There is a slot in the end wall of the robot's shell where air leaves as it sinks. Please design the screen behind it. Datum: midway between two pegs on the wall's inner side, x across, z up.

- Pegs: 3 mm across and 3 long, at x = ±47, moulded on the shell in ASA.
- Slot: z = -3.5 to 3.6. It is 85 mm wide at the top and 68 at the bottom, with 4 mm corners there.
- The wall round it is flat over a width of 104 mm, from z = -7 to 4.4. Above that it leans inward, by 0.5 mm at z = 6.

Nothing thicker than 2.5 mm may pass, and at least 100 mm² must stay open. The only load is water washing through. It is seen from outside, in full sun, and never comes off again. Quantity: 40,000 a year.

Since it never comes off, the strip is fixed by welding over the shell's own pegs. That calls for the same plastic, ASA, which also stands the sun. At 1.2 mm thick it leaves 1.8 mm of peg to melt into a head. The 3.2 mm peg holes let it drop on freely.

The strip measures 102 x 12 mm. Its top edge, at z = 6, reaches 1.6 mm past the flat, where a square edge would run 0.5 mm into the leaning wall. So that edge has a bevel on the face toward the wall, 0.6 mm deep and 1.8 mm high, along its whole length. This clears the wall by 0.1 mm at z = 6, stays 0.5 mm clear of the top row of holes, and shows which way round the strip goes on. Holes of 2 mm stop anything thicker than the limit. They stand in rows of 15, 14 and 13, which follow the slot's taper. The 42 holes give 42 x 3.14 = 132 mm² of opening. Rows are set off by half the 5.2 mm pitch, which keeps about 1.5 mm of plastic between neighbours. Flat but for the bevel, it needs only a plain two-plate mould, fed at one end.

CAD program (FreeCAD, mm):

```python
"""Vent strip, drawn lying down: y here is the brief's z, and the face at z = 1.2 goes against the wall."""

import FreeCAD as App
import Part
from FreeCAD import Vector

VENT_PEG_X = 47
VENT_PITCH = 5.2
VENT_HOLE = 2.0


def make_vent_strip():
    length = 2 * VENT_PEG_X + 8
    strip = Part.makeBox(length, 12, 1.2, Vector(-length / 2, -6, 0))
    corners = [e for e in strip.Edges if e.BoundBox.ZLength > 1]
    strip = strip.makeFillet(2, corners)

    holes = []
    for z, count in ((2.7, 15), (0.4, 14), (-1.9, 13)):
        for i in range(count):
            x = (i - (count - 1) / 2) * VENT_PITCH
            holes.append(Part.makeCylinder(VENT_HOLE / 2, 3.2, Vector(x, z, -1)))
    for x in (-VENT_PEG_X, VENT_PEG_X):
        holes.append(Part.makeCylinder(1.6, 3.2, Vector(x, 0, -1)))
    strip = strip.cut(holes)

    # A bevel from y = 4.2 to the top edge, 0.6 deep there, clears the leaning wall
    x = -(VENT_PEG_X + 5)
    profile = Part.makePolygon([
        Vector(x, 3.6, 1.4),
        Vector(x, 6.6, 0.4),
        Vector(x, 6.6, 1.4),
        Vector(x, 3.6, 1.4),
    ])
    bevel = Part.Face(profile).extrude(Vector(2 * (VENT_PEG_X + 5), 0, 0))
    return strip.cut(bevel).removeSplitter()


result = make_vent_strip()
Part.show(result)
```
